The base carries a plate magazine's tower (85 N full) and slides into a fixed dock; positions are from the plate column's centre, x along the slide. The dock takes a 12 mm thick wedge, 105 mm wide at its leading end (x = -88.8), each side opening 12 degrees to x = 62.2, then two lugs at y = ±38, 20 long, 20 wide at the tip, tapered 10 degrees a side; it has hard points at (48, ±66) and (-70, 0), fences 20 high, and play to be taken up: 2 mm under ledges at (57, ±78) and (-84, -10), 2 mm beside the +y flank, 4 mm at the leading end. The tower overhangs the fences; its foot reaches from x = -55.2 to 62.2. Its pedestal narrows from 136 mm wide at x = -43.2 to 124 mm at x = 43.2 and has M5 threads at (±38, ±44), 4 mm dowel holes at (-38, -20) and (38, 28) and a 55 x 120 pocket that must drain; 400 a year, wiped with ethanol.

The dock fixes the wedge and lugs, so my choices are how to raise the tower and how to take up the play. A plinth, its top 22 mm above the underside, carries the tower 2 mm over the fences.

Reamed holes take bought sprung plungers: three on top under the ledges, two in the +y flank and a larger one in the leading end. The flank holes are 6 mm in a 12 mm edge, which leaves 3 mm above and below; the larger one's 8 mm hole leaves 2 mm. Three recesses in the underside take hardened rest buttons, so that the docked base stands on steel and not on soft aluminium.

The pedestal's screws come from below, their heads sunk 12 mm, with 10 mm of metal above them. An opening of 63 x 120 mm, wider than the pocket, drains it. It leaves only 1.75 mm beside the screw heads, which is thin but carries no clamp load.

The part is milled from 6061-T6 plate and hard anodised with a PTFE seal, since it slides at every docking. The reamed holes are plugged for the anodising: a coat 0.05 mm thick, half of it growing outward, would close them by 0.05 mm, and their press fits are only about 0.02 mm tight.

The model, in FreeCAD:

```python
"""Base."""

import math

import FreeCAD as App
import Part
from FreeCAD import Vector

NEST_W = 86.4
CLEAR_D = 5.5
CBORE_D = 9.5
PANEL_T = 19
WINDOW_WEB = 12
POCKET_L = 120
POCKET_R = 12
FIXING_X = 38
BASE_SCREWS = [(i * FIXING_X, j * 44) for i in (-1, 1) for j in (-1, 1)]
DOWELS = [(-FIXING_X, -20), (FIXING_X, 28)]  # uneven, so that the pedestal goes on one way only
DOWEL_L = 16
VENT_D = 3
DOWEL_PRESS_D = 3.99
BASE_T, BASE_H, BASE_L, BASE_END_W, BASE_ANGLE, BASE_R = 12, 22, 151, 105, 12, 5
WINDOW_FACE_X, SLOT_FACE_X = -NEST_W / 2 - WINDOW_WEB, NEST_W / 2 + PANEL_T
BASE_END_X = SLOT_FACE_X - BASE_L
PLINTH_W, PLINTH_TAPER = 124, 3
LUG_Y, LUG_L, LUG_TIP_W, LUG_ANGLE, LUG_R, LUG_ROOT_R = 38, 20, 20, 10, 3, 6
BASE_SEAT = 12
OPENING_W = 63  # right through, so that the pedestal's pocket drains and can be wiped
HEEL_HOLE_D = 8
HEEL_HOLE_DEPTH = BASE_T + 2
HEEL_HOLES = [(WINDOW_FACE_X + 1, side * 48) for side in (-1, 1)]
HOLE_ROOM = 1  # under the shanks of the plungers and rest buttons
PLUNGER_D, PLUNGER_L = 6, 7
HEEL_PLUNGER_D, HEEL_PLUNGER_L = 8, 8
TOP_PLUNGER_Y, SIDE_PLUNGER_XS = -10, (-80, 37)
PAD_H = 2.5
PAD_SHANK_D = PLUNGER_D
PAD_SHANK_L = 5
PAD_CBORE_D = 10.5
PADS = [(48, -66), (48, 66), (-70, 0)]


def wedge_y(x):
    """Half the width of the base at x."""
    return BASE_END_W / 2 + (x - BASE_END_X) * math.tan(math.radians(BASE_ANGLE))


CORNER_PLUNGER_X = SLOT_FACE_X - BASE_R
CORNER_PLUNGER_Y = wedge_y(CORNER_PLUNGER_X) - BASE_R / math.cos(math.radians(BASE_ANGLE))
TOP_PLUNGERS = [(CORNER_PLUNGER_X, -CORNER_PLUNGER_Y), (CORNER_PLUNGER_X, CORNER_PLUNGER_Y), (BASE_END_X + BASE_R, TOP_PLUNGER_Y)]
SIDE_WAY = Vector(-math.sin(math.radians(BASE_ANGLE)), math.cos(math.radians(BASE_ANGLE)), 0)
# Each seat is a point and the way out of the hole
SIDE_SEATS = [(Vector(x, wedge_y(x), BASE_T / 2), SIDE_WAY) for x in SIDE_PLUNGER_XS]
PLUNGER_SEATS = [(Vector(x, y, BASE_T), Vector(0, 0, 1)) for x, y in TOP_PLUNGERS] + SIDE_SEATS
HEEL_SEAT = (Vector(BASE_END_X, 0, BASE_T / 2), Vector(-1, 0, 0))


def rounded_face(corners):
    """Polygon on XY from (x, y, corner radius), anticlockwise."""
    points = [Vector(x, y, 0) for x, y, r in corners]
    arcs = []
    for i, (x, y, r) in enumerate(corners):
        point = points[i]
        if r == 0:
            arcs.append((point, point, point))
            continue
        back = (points[i - 1] - point).normalize()
        ahead = (points[(i + 1) % len(points)] - point).normalize()
        half = back.getAngle(ahead) / 2
        inward = (back + ahead).normalize()
        run = r / math.tan(half)
        arcs.append((point + back * run, point + inward * (r / math.sin(half) - r), point + ahead * run))
    edges = []
    for i, (start, middle, end) in enumerate(arcs):
        edges.append(Part.LineSegment(arcs[i - 1][2], start).toShape())
        if corners[i][2] > 0:
            edges.append(Part.Arc(start, middle, end).toShape())
    return Part.Face(Part.Wire(edges))


def pocket_outline(width):
    x, y = width / 2, POCKET_L / 2
    return rounded_face([(-x, -y, POCKET_R), (x, -y, POCKET_R), (x, y, POCKET_R), (-x, y, POCKET_R)])


def base_outline():
    tip = LUG_TIP_W / 2
    root = tip + LUG_L * math.tan(math.radians(LUG_ANGLE))
    corners = [(BASE_END_X, -wedge_y(BASE_END_X), BASE_R), (SLOT_FACE_X, -wedge_y(SLOT_FACE_X), BASE_R)]
    for side in (-1, 1):
        y = side * LUG_Y
        corners += [
            (SLOT_FACE_X, y - root, LUG_ROOT_R),
            (SLOT_FACE_X + LUG_L, y - tip, LUG_R),
            (SLOT_FACE_X + LUG_L, y + tip, LUG_R),
            (SLOT_FACE_X, y + root, LUG_ROOT_R),
        ]
    corners += [(SLOT_FACE_X, wedge_y(SLOT_FACE_X), BASE_R), (BASE_END_X, wedge_y(BASE_END_X), BASE_R)]
    return rounded_face(corners)


def plinth_outline():
    """Follows the pedestal's sides; the wedge cuts off its two wide corners."""
    wedge_slope = math.tan(math.radians(BASE_ANGLE))
    taper_slope = math.tan(math.radians(PLINTH_TAPER))
    # Where the plinth's sides meet the wedge
    meet_x = (PLINTH_W / 2 - BASE_END_W / 2 + SLOT_FACE_X * taper_slope + BASE_END_X * wedge_slope) / (wedge_slope + taper_slope)
    return rounded_face([
        (WINDOW_FACE_X, -wedge_y(WINDOW_FACE_X), 0),
        (meet_x, -wedge_y(meet_x), 0),
        (SLOT_FACE_X, -PLINTH_W / 2, BASE_R),
        (SLOT_FACE_X, PLINTH_W / 2, BASE_R),
        (meet_x, wedge_y(meet_x), 0),
        (WINDOW_FACE_X, wedge_y(WINDOW_FACE_X), 0),
    ])


base = base_outline().extrude(Vector(0, 0, BASE_T))
base = base.fuse(plinth_outline().extrude(Vector(0, 0, BASE_H))).removeSplitter()
base = base.cut(pocket_outline(OPENING_W).extrude(Vector(0, 0, BASE_H)))

holes = []
for x, y in BASE_SCREWS:
    holes.append(Part.makeCylinder(CLEAR_D / 2, BASE_H, Vector(x, y, 0)))
    holes.append(Part.makeCylinder(CBORE_D / 2, BASE_SEAT, Vector(x, y, 0)))
for x, y in PADS:
    holes.append(Part.makeCylinder(PAD_SHANK_D / 2, PAD_H + PAD_SHANK_L + HOLE_ROOM, Vector(x, y, 0)))
    holes.append(Part.makeCylinder(PAD_CBORE_D / 2, PAD_H, Vector(x, y, 0)))
for x, y in DOWELS:
    holes.append(Part.makeCylinder(VENT_D / 2, BASE_H, Vector(x, y, 0)))
    holes.append(Part.makeCylinder(DOWEL_PRESS_D / 2, DOWEL_L / 2, Vector(x, y, BASE_H - DOWEL_L / 2)))
# Two holes from below open at the plinth's foot
for x, y in HEEL_HOLES:
    holes.append(Part.makeCylinder(HEEL_HOLE_D / 2, HEEL_HOLE_DEPTH, Vector(x, y, 0)))
for seats, d, length in ((PLUNGER_SEATS, PLUNGER_D, PLUNGER_L), ([HEEL_SEAT], HEEL_PLUNGER_D, HEEL_PLUNGER_L)):
    for point, way in seats:
        holes.append(Part.makeCylinder(d / 2, length + HOLE_ROOM, point, way * -1))

for hole in holes:
    base = base.cut(hole)

result = base.removeSplitter()
Part.show(result)
```
